Needed 10,000 times a year: the hollow shaft that carries a worm gearbox's bronze gear rim and drives the customer's machine. With z = 0 at its middle, it takes a 28 mm shaft with an 8 mm DIN 6885 key over the full length from z = -60 to 60. Two 6010 bearings (bore 50 mm) sit with their inner faces at z = -32 and 32, and 50 mm lip seals run at 50 to 58 mm on either side. The rim is 26 mm wide, centred on z = 0, with an 84.00 mm bore and a keyway 8 mm wide and 3.3 mm deep. The torque is 150 Nm, or about 420 Nm if the motor stalls, and the machine adds 7,300 N radially. It turns at 11.5 rpm in oil.

The diameters run from 50 mm at the bearings to 92 mm at the collar beside the rim. Turned from bar, most of the steel would go to chips, so I sand cast the hub in GJL-300 and machine it.

Strength allows iron. Even with the bore counted out to the keyway's floor, 34.6 mm across, 150 Nm gives about 8 MPa of shear in the 50 mm journals, and a stall 22 MPa.

The rim's seat is 84.09 mm, so the rim is shrunk on by 0.09 mm against the collar. An 8 x 7 x 20 key backs up the fit. The bearing seats and seal tracks are ground in one diameter from each shoulder to near the end, where a slight taper leads the seal's lip on. The bore's keyway is broached right through.

CAD program (CadQuery, mm):

```python
"""Output hub."""

import cadquery as cq

SHRUNK = 0.09  # on the diameter of a seat that is fitted warm
R50 = (50 + 0.01) / 2  # bearing journal, m5
OUT_END = 60
HUB_D = 50
HUB_BORE = 28
HUB_KEYWAY = (8, 17.3)
HUB_SHOULDER = 32
WHEEL_WIDE = 26
RIM_SEAT = 84


def turned(*profile):
    """A closed (r, z) profile revolved about z."""
    return cq.Workplane("XZ").polyline(profile).close().revolve(360, (0, 0, 0), (0, 1, 0))


def key_seat(floor, z, wide, long):
    """A round-ended keyway on +x."""
    return cq.Workplane("YZ", origin=(floor, 0, z)).slot2D(long, wide, 90).extrude(wide)


def keyway(wide, floor, z, long):
    """A hub's keyway on +x."""
    return cq.Workplane("XY", origin=(0, 0, z)).box(floor, wide, long, centered=(False, True, False))


RIM_KEY = (8, 7, 20)
HUB_PROFILE = [(HUB_D / 2 - 0.7, -OUT_END), (R50, 1.5 - OUT_END), (R50, -HUB_SHOULDER), (29, -HUB_SHOULDER), (29, -18), (RIM_SEAT / 2 + 4, -18), (RIM_SEAT / 2 + 4, -WHEEL_WIDE / 2),
               ((RIM_SEAT + SHRUNK) / 2, -WHEEL_WIDE / 2), ((RIM_SEAT + SHRUNK) / 2, WHEEL_WIDE / 2), (RIM_SEAT / 2 - 0.7, 15), (29, 15), (29, HUB_SHOULDER),
               (R50, HUB_SHOULDER), (R50, OUT_END - 1.5), (HUB_D / 2 - 0.7, OUT_END)]

r = HUB_BORE / 2
hub = (
    turned(*HUB_PROFILE, (r + 0.5, OUT_END), (r, OUT_END - 0.5), (r, 0.5 - OUT_END), (r + 0.5, -OUT_END))
    .cut(keyway(*HUB_KEYWAY, -OUT_END, 2 * OUT_END))
    .cut(key_seat(RIM_SEAT / 2 - 4, 0, RIM_KEY[0], RIM_KEY[2]))
)

result = hub
```
